- This upright guides one side of the carriage that presses on a load's top in a pallet inverter. Heights count from its lower end; sideways sizes count from the carriage plate's outer face.
- Two rollers, 89.6 mm in diameter and 510 mm apart, run in it. Their treads lie 10 to 38 mm out, and a side roller's face 44.4 mm out. Roller centres travel between 690 and 2,670 mm.
- Each roller pushes with 19 kN forward or backward, at short peaks 25 kN.
- Cross-tubes hold the mast from behind at 715, 2,415 and 2,670 mm. Bars for gripping fingers are carried on its outer side at 60 and 1,880 mm.
- Wall sheets lie on its front face and need holding at least every 400 mm. A 20 mm thick sill crosses behind it at 250 mm.
- The carriage enters from below. The mast turns through 180° with the machine.
- Dusty hall; 12 a year.

Rollers that push both ways need two facing tracks, and the side roller needs a third. A steel channel gives all three, so I saw S355 mast channel, 120 x 50 x 15 mm, to 2,730 mm. The top roller then still has 15 mm of track above it.

The flanges leave 90 mm between them, 0.4 mm more than the rollers. The web stands 45 mm from the carriage plate, which gives 0.6 mm of side play.

In the worst position between the cross-tubes, the roller pair bends the mast with 19 x 510 / 1,700 x 1.19 = 6.8 kN m. That is 80 MPa on its 85 cm³, and about 130 MPa at the flange root if a roller's force spreads over 80 mm. Peaks add a third.

Seven M4 holes at a pitch of 390 mm hold the wall sheets. They are blind, 9 mm deep in the 15 mm flange, so the roller track stays whole. Two M12 holes for the sill go through the rear flange at 225 and 275 mm, below the lowest roller position. The lower end stays open for the carriage.

The part in CadQuery (millimetres):

```python
"""Left mast. It lies along x with its lower end at x = -1365; +y is its front, and z = 0 is the web's outer face, 60 mm out from the carriage plate, with the flanges pointing back toward the plate."""

import cadquery as cq

SIDES = (-1, 1)
WALL_BOTTOM = 1230
MAST = (120, 50, 15)
MAST_TOP = 3960
MAST_MID = (WALL_BOTTOM + MAST_TOP) / 2
SILL_Z = 1480
SILL_BOLTS = 50
SKIN_SCREWS = [1425 + 390 * k for k in range(7)]

side = -1

width, height, wall = MAST
length = MAST_TOP - WALL_BOTTOM

channel = (
    cq.Workplane("XY")
    .box(length, width, height, centered=(True, True, False))
    .cut(
        cq.Workplane("XY", origin=(0, 0, wall))
        .box(length, width - 2 * wall, height, centered=(True, True, False))
    )
)

channel = (
    channel.copyWorkplane(cq.Workplane("XZ", origin=(0, -side * width / 2, 0)))
    .pushPoints([(z - MAST_MID, height / 2) for z in SKIN_SCREWS])
    .circle(4 / 2)
    .cutBlind(-side * 9)
)

channel = (
    channel.copyWorkplane(cq.Workplane("XZ", origin=(0, side * width / 2, 0)))
    .pushPoints([(SILL_Z - MAST_MID + s * SILL_BOLTS / 2, height - 18) for s in SIDES])
    .circle(12 / 2)
    .cutBlind(side * wall)
)

result = channel
```
